Protect the lens of a drone's flight camera with a replaceable round glass filter, 23.6 mm across and 1 mm thick. The lens barrel is 14 mm in diameter and stands 9 mm out from the camera's face, with a dome that reaches 10 mm. The glass must sit ahead of the dome and the view must stay wide.

The camera tilts, and with the lens level the propeller guard lies 19.9 mm below its axis. In a bump everything sees 300 m/s², about 0.8 N on hood and glass together. We build 300 craft a year with one each.

A plain turned shape with light loads needs no tooling, so it is printed in PETG. It stands on its neck, which puts the filter's seat on top where it prints cleanly.

The neck has a 14.4 mm bore, 0.2 mm clear of the barrel all round for a bed of silicone, and a 1 mm wall. It then flares at about 49 degrees from the axis, so it prints without support, to 26 mm outside. That leaves almost 7 mm to the guard below.

The glass drops into a 24 mm seat, lies on a ledge 1 mm wide and ends 0.2 mm below the rim, so the rim takes the knocks. The seat alone doesn't keep it in: three dots of silicone in the gap round its edge do, and a thin blade cuts them when the glass is changed. Its back is 2.4 mm ahead of the dome, and the opening there is 22 mm, to keep the view wide.

CAD program (CadQuery, mm):

```python
"""Lens hood."""

import cadquery as cq

PRINT_PLAY = 0.4
EYE_LENS_D = 14
HOOD_NECK_D, HOOD_NECK_L, HOOD_D, HOOD_L, HOOD_RIM = 16.4, 8.4, 26, 13.6, 3
HOOD_PANE_D, PANE_T, PANE_SINK = 23.6, 1, 0.2

bore, seat = (EYE_LENS_D + PRINT_PLAY) / 2, (HOOD_PANE_D + PRINT_PLAY) / 2
floor = HOOD_L - PANE_T - PANE_SINK
hood = (
    cq.Workplane("XZ")
    .polyline([
        (bore, 0), (HOOD_NECK_D / 2, 0), (HOOD_NECK_D / 2, HOOD_NECK_L - 1.2), (HOOD_D / 2, HOOD_L - HOOD_RIM + 0.8),
        (HOOD_D / 2, HOOD_L), (seat, HOOD_L), (seat, floor), (seat - 1, floor), (bore, HOOD_NECK_L + 0.8),
    ])
    .close()
    .revolve(360, (0, 0), (0, 1))
    .edges(cq.selectors.NearestToPointSelector((0, 0, HOOD_NECK_L - 1.2)))
    .fillet(3)
)

result = hood
```
